We need the pin that joins the two halves of a pair of hand pliers. It must stay fast in the lower half while the upper half turns on it freely, with no more than 0.1 mm of play on the diameter and about 0.02 mm endwise.

Take heights from the plane where the halves touch. The upper half has a 7 mm bore and a 10 mm counterbore whose floor is at +3.05 mm, where the bore's edge has a 0.3 mm chamfer; its top face is at +4.75 mm. The lower half has a 5 mm hole, with a 90° countersink that opens to 7 mm at its back face, at −4.75 mm. Nothing may stand higher than +5.5 mm, or project at the back.

Hand and jaw forces add up to 600 N of shear at the touching plane. The tool gets wet and is oiled now and then. Quantity: 20,000 a year.

Fastening the pin by upsetting its tail is cheap, but the blow mustn't clamp the half that turns. So I step it. A 6.94 mm shank runs in the 7 mm bore and ends in a shoulder on the touching plane, which seats on the lower half and takes the upsetting force. Below it a 5 mm tail fills the hole and is spun out into the countersink, flush with the back.

The head is 9.5 mm across and 2 mm high. Its underside sits at +3.07 mm, which leaves 0.02 mm over the counterbore's floor, and its top at +5.07 mm.

The tail is the weakest section: 600 / 19.6 = 31 MPa. Soft cold-heading steel C10C carries that easily and spins over without cracking. It is cold headed from wire, with a 0.2 mm radius under the head and no undercut; the bore's chamfer clears the radius. Bare, this steel would rust in the wet, so the riveted pair is nickel plated as one, then oiled and worked free.

The part in OpenSCAD (millimetres):

```openscad
// Pivot rivet, drawn as set; it is headed with a straight tail, about 0.5 mm longer.
// Its shoulder, on z = 0, seats on the lower half, so that spinning the tail can't
// pinch the upper half.

$fn = 96;

JOINT_T = 9.5;
HEAD_D = 9.5;
HEAD_EDGE = 0.5;
HEAD_H = 2;
SEAT_DEPTH = 1.7;
BORE_D = 7;
TAIL_HOLE_D = 5;
SINK_D = 7;
NECK_R = 0.2;
// off the journal and under the head, once the rivet is pressed home and the joint worked free
PIVOT_PLAY = 0.06;
END_PLAY = 0.02;
SEAT_Z = JOINT_T / 2 - SEAT_DEPTH;

shank = (BORE_D - PIVOT_PLAY) / 2;
tail = TAIL_HOLE_D / 2;
under = SEAT_Z + END_PLAY;

// points of a quarter arc or less, from angle a0 to a1
function arc(centre, r, a0, a1, steps = $fn / 4) =
    [for (i = [0 : steps])
        let (a = a0 + (a1 - a0) * i / steps)
        centre + r * [cos(a), sin(a)]];

module rivet() {
    rotate_extrude()
        polygon(concat(
            [
                [0, -JOINT_T / 2],
                [SINK_D / 2, -JOINT_T / 2],
                [tail, SINK_D / 2 - tail - JOINT_T / 2],
                [tail, 0],
                [shank, 0]
            ],
            arc([shank + NECK_R, under - NECK_R], NECK_R, 180, 90),
            [[HEAD_D / 2, under]],
            arc([HEAD_D / 2 - HEAD_EDGE, under + HEAD_H - HEAD_EDGE], HEAD_EDGE, 0, 90),
            [[0, under + HEAD_H]]
        ));
}

rivet();
```
